A small quadcopter's hull needs an electronics floor that also closes four arm hinges. Positions in mm from the body's centre at floor level, y to the nose, z up.

- Hull rim: z 20.8, half width 11.2 to 11.7, narrowing at the nose. From y −8.1 to 13.1 the side walls, with inner faces at x ±10.2, rise past it, to z 24.8 at most.
- Hinge posts at (±18, ±25): 3.4 across at the tip, top at z 21.1, piloted for 1.7 screws. Arm hubs round them, 6.2 across, end at z 20.7 and must turn without end play.
- Flight board: underside z 22.6; 1.4 screw holes at (0, 29.7) and (0, −18.5), 1.3 locating hole at (0, −22.4). Parts below it: x ±8.4, y ±15.6; a connector, 8.2 wide, to y 21.3.
- Battery top: z 19.5, sliding along y with little play.
- Wi-Fi board: 19 wide, upright at y 24 to 24.8, top z 19.5, to be held down.
- Canopy: lower edge at z 22.5 or higher along the hull; four posts, 3 across, held from below by 1.4 screws at (±6.5, 29.7) and 1.2 screws at (±7, −24.5).
- Lamp lens: 9 wide, stands on the floor from y 32 forward, with 1.2 pegs at (±2.6, 33.2).
- Leads: four motor plugs and the camera's leads come up beside the flight board's ends, which are 9.2 wide beyond y ±15.8.
- Arm ends, 18 from the hinge, take 5 N sideways, 6.3 N upward.
- Yearly need: 200,000.

One ABS moulding can do all of this if most features stand straight up or down from a flat plate. The plate is 1 mm thick, and the mould parts at its underside.

At each hinge a lug reaches out over the arm's hub. The screw pulls its collar down onto the post's top, so the hub is not clamped. Three small pips reach 0.04 mm into the hub's top face; they crush on assembly and take up the end play. The lug runs back to the body as a wide gusset on the side to which the arm folds.

A window clears the components under the board. It leaves narrow strips at the sides, so I stiffen each with a rib 2 mm high. Pads and two screw bosses hold the board 0.8 mm above the plate, and a peg locates it. Underneath, two skids stop 0.2 mm above the battery, and two short ribs pin the Wi-Fi board.

The model, in CadQuery:

```python
"""Deck."""

import math
import cadquery as cq

WALL, THIN = 1.0, 0.9  # walls; ribs and lips
DRAFT, RIB_DRAFT = 1.0, 0.6
GAP, LEAD = 0.1, 0.3  # between mouldings; lead-in chamfers
PIP_D, BITE = 0.6, 0.04  # pips that crush on assembly and leave no play; how far they stand into their mate
HINGE_X, HINGE_Y = 18, 25
BELLY, SEAM, DECK_TOP, CURB_TOP = 6.2, 20.8, 21.8, 22.4
ARM_TOP = 20.7
HULL_TAIL = -32
HULL_NOSE = 34.6
WAIST = [(-8, 23.3), (-3, 24.9), (5, 24.9), (13, 22.5)]  # y, z of the arch in the canopy's lower edge; the hull's raised sides lie under it
NOTCH_Y = -31.7
BUTTON_Y = -7.5
FRONT_SCREW = (6.5, 29.7)
REAR_SCREW = (7, -24.5)
BOSS_D = 3.0
CLEAR_D = 1.6
SMALL_PILOT, SMALL_CLEAR = 0.9, 1.4  # for the 1.2 screws of board and canopy
HULL_HALF, CHIN_Y = 11.2, 31
HULL_ROWS = [(HULL_TAIL, HULL_HALF, 8.2), (-19, HULL_HALF, BELLY), (13.2, HULL_HALF, BELLY), (15, 11.7, BELLY), (CHIN_Y, 11.1, BELLY), (33.3, 10.3, 6.8), (HULL_NOSE, 8.8, 7.8)]
POST_D = 3.5
POST_TOP = 21.1
HINGE_CLEAR = 1.9
SHOULDER_X = 10.8
UPPER_LUG_R = 3.9
UPPER_GUSSET = 9.0
GUSSET_ANGLE, COLLAR_D = 58, 5.4  # where the gusset leaves the lug's round end; the collar under the screw's head
PIP_R = 2.35
WIFI_Y = 24
WIFI_LOW = 8
WIFI_SIZE = (19, 0.8, 11.5)
GUIDE_X = 8.4
WINDOW_X, WINDOW_Y, BAY, CAMERA_SLOT, SKID_X = 8.4, 15.6, (4.8, 9.8, 21.8), (8.1, 26.2), 3.6  # a bay: from x, to x, to y; the slot: to x, to y
BOARD_Z, BOARD_T, STRINGER_TOP, REST_YS = 22.6, 0.8, 23.8, (-13.5, BUTTON_Y, -BUTTON_Y, 13.5)
BOARD_X = 8.9
NECK_X = 4.6
BOARD_SCREW_YS, PEG_Y, PEG_D = (29.7, -18.5), -22.4, 1.1
LENS_HALF = 4.5
LENS_Y = (32.0, 35.3)
LENS_PEG = (2.6, 33.2)
LENS_PEG_D = 1.2
CASE_SEAM = 18.5
CASE_PLAY = 0.2
FLANK = (HULL_HALF - 1.5 * WALL, HULL_HALF + 2 * WALL)  # clear of the side wall, inside and outside
BOARD_TOP = BOARD_Z + BOARD_T
CASE_TOP = CASE_SEAM + WALL
WIFI_TOP = WIFI_LOW + WIFI_SIZE[2]


def both_sides(points):
    """A closed outline from its right half."""
    return [*points, *((-x, y) for x, y in reversed(points) if x)]


def rise(points, z0, z1):
    """An outline drawn at z0 and carried up or down to z1."""
    return cq.Workplane("XY", origin=(0, 0, z0)).polyline(points).close().extrude(z1 - z0)


def rib(x0, x1, y0, y1, z0, z1, draft=0.0):
    return (
        cq.Workplane("XY", origin=((x0 + x1) / 2, (y0 + y1) / 2, z0))
        .rect(abs(x1 - x0), abs(y1 - y0))
        .extrude(z1 - z0, taper=draft)
    )


def turned(points, x=0.0, y=0.0):
    """An (r, z) outline turned about the upright through x, y."""
    return cq.Workplane("XZ", origin=(x, y, 0)).polyline(points).close().revolve(360, (0, 0), (0, 1))


def boss(x, y, d, z0, z1, draft=0.0, tip=0.0):
    """A round boss or pin, d across at z0, with a chamfer at z1."""
    r, way = d / 2 - abs(z1 - z0) * math.tan(math.radians(draft)), math.copysign(1, z1 - z0)
    end = [(r, z1 - way * tip), (r - tip, z1)] if tip else [(r, z1)]
    return turned([(0, z0), (d / 2, z0), *end, (0, z1)], x, y)


def bore(x, y, d, z0, z1, lead=0.0):
    """A hole, d across, from its mouth at z0 to z1."""
    way = math.copysign(1, z1 - z0)
    mouth = [(d / 2 + lead, z0), (d / 2, z0 + way * lead)] if lead else [(d / 2, z0)]
    return turned([(0, z0), *mouth, (d / 2, z1), (0, z1)], x, y)


def polar(r, degrees, x=0.0, y=0.0):
    return x + r * math.cos(math.radians(degrees)), y + r * math.sin(math.radians(degrees))


def lug_outline(r, gusset, edge):
    """Plan of the front right hinge lug: round at the hinge, its gusset on the folding side, its other side at edge."""
    end = math.degrees(math.asin(edge / r))
    return (
        cq.Workplane("XY", origin=(0, 0, SEAM))
        .moveTo(*polar(r, -GUSSET_ANGLE, HINGE_X, HINGE_Y))
        .threePointArc(polar(r, (end - GUSSET_ANGLE) / 2, HINGE_X, HINGE_Y), polar(r, end, HINGE_X, HINGE_Y))
        .lineTo(SHOULDER_X, HINGE_Y + edge)
        .lineTo(SHOULDER_X, HINGE_Y - gusset)
        .close()
    )


edge = [(half, y) for y, half, _ in HULL_ROWS]
edge[0] = (edge[0][0], NOTCH_Y)
waist = (WAIST[0][0] - 2 * GAP, WAIST[-1][0] + 2 * GAP)
inboard = HULL_HALF - WALL - GAP

deck = (
    rise(both_sides(edge), SEAM, CURB_TOP)
    .cut(rise(both_sides([(inboard + GAP, -40), *((x - WALL, y - WALL * (y > CHIN_Y) * 0.7) for x, y in edge[2:])]), DECK_TOP, CURB_TOP))
    .cut(rib(-LENS_HALF - GAP, LENS_HALF + GAP, LENS_Y[0], 40, DECK_TOP, CURB_TOP))
)
for side in (1, -1):
    deck = deck.union(rib(side * (BOARD_X + 1.5 * GAP), side * (inboard + 2 * GAP), -WINDOW_Y, WINDOW_Y, DECK_TOP, STRINGER_TOP, RIB_DRAFT))  # stiffens the strip beside the window
    deck = deck.cut(rib(side * inboard, side * FLANK[1], *waist, SEAM, STRINGER_TOP))

lug = lug_outline(UPPER_LUG_R, UPPER_GUSSET, UPPER_LUG_R).extrude(WALL)
lug = lug.union(boss(HINGE_X, HINGE_Y, COLLAR_D, DECK_TOP, POST_TOP + WALL, tip=0.2))
for angle in (90, 210, 330):  # the screw draws these pips onto the arm's hub, which takes up its end play
    lug = lug.union(boss(*polar(PIP_R, angle, HINGE_X, HINGE_Y), PIP_D, SEAM, ARM_TOP - BITE, tip=GAP))
lug = lug.cut(bore(HINGE_X, HINGE_Y, POST_D + GAP, SEAM, POST_TOP))
lug = lug.cut(bore(HINGE_X, HINGE_Y, HINGE_CLEAR, SEAM, POST_TOP + WALL))
left = lug.mirror("YZ")
for corner in (lug, left, lug.mirror("XZ"), left.mirror("XZ")):
    deck = deck.union(corner)

# The window for the board's underside. Each motor's plug stands up in a bay; the front bays run together, for the battery header
bay = [(BAY[1], BAY[2]), (BAY[1], WINDOW_Y + 1.5), (WINDOW_X, WINDOW_Y)]
deck = deck.cut(rise(both_sides([*bay, *((x, -y) for x, y in reversed(bay)), (BAY[0], -BAY[2]), (BAY[0], -WINDOW_Y)]), SEAM, DECK_TOP))
deck = deck.cut(rib(BAY[0], CAMERA_SLOT[0], BAY[2], CAMERA_SLOT[1], SEAM, DECK_TOP))  # camera leads
for y in BOARD_SCREW_YS:
    deck = (
        deck.union(boss(0, y, BOSS_D, DECK_TOP, BOARD_Z))
        .union(boss(0, y, BOSS_D, SEAM, CASE_TOP + CASE_PLAY, DRAFT, LEAD))
        .cut(bore(0, y, SMALL_PILOT, BOARD_Z, CASE_TOP + CASE_PLAY, LEAD))
    )
deck = deck.union(rib(-NECK_X + WALL, NECK_X - WALL, BAY[2] + GAP, BAY[2] + WALL, DECK_TOP, BOARD_Z))  # backs the board at the camera's socket
deck = deck.union(boss(0, PEG_Y, PEG_D + WALL, DECK_TOP, BOARD_Z))
deck = deck.union(boss(0, PEG_Y, PEG_D, BOARD_Z, BOARD_TOP + 0.4, tip=LEAD))
for side in (1, -1):
    for y in REST_YS:
        deck = deck.union(rib(side * WINDOW_X, side * (WINDOW_X + WALL), y - 1, y + 1, DECK_TOP, BOARD_Z))
    deck = deck.union(rib(side * GUIDE_X, side * (GUIDE_X + THIN), WIFI_Y - WALL / 2, WIFI_Y + WIFI_SIZE[1] + WALL / 2, SEAM, WIFI_TOP - BITE))  # pins the Wi-Fi board in its slots
    deck = deck.union(rib(side * SKID_X, side * (SKID_X + THIN), NOTCH_Y, -WINDOW_Y - 2, SEAM, CASE_TOP + CASE_PLAY))  # holds the battery down on its rails
    deck = deck.union(boss(side * REAR_SCREW[0], REAR_SCREW[1], BOSS_D + 2 * THIN, DECK_TOP, CURB_TOP))
    deck = deck.cut(bore(side * REAR_SCREW[0], REAR_SCREW[1], BOSS_D + 2 * GAP, CURB_TOP, DECK_TOP, 0.2))
    for (x, y), d in ((FRONT_SCREW, CLEAR_D), (REAR_SCREW, SMALL_CLEAR)):
        deck = deck.cut(bore(side * x, y, d, SEAM, DECK_TOP))
    deck = deck.cut(bore(side * LENS_PEG[0], LENS_PEG[1], LENS_PEG_D + 2 * GAP, DECK_TOP, SEAM))

result = deck
```
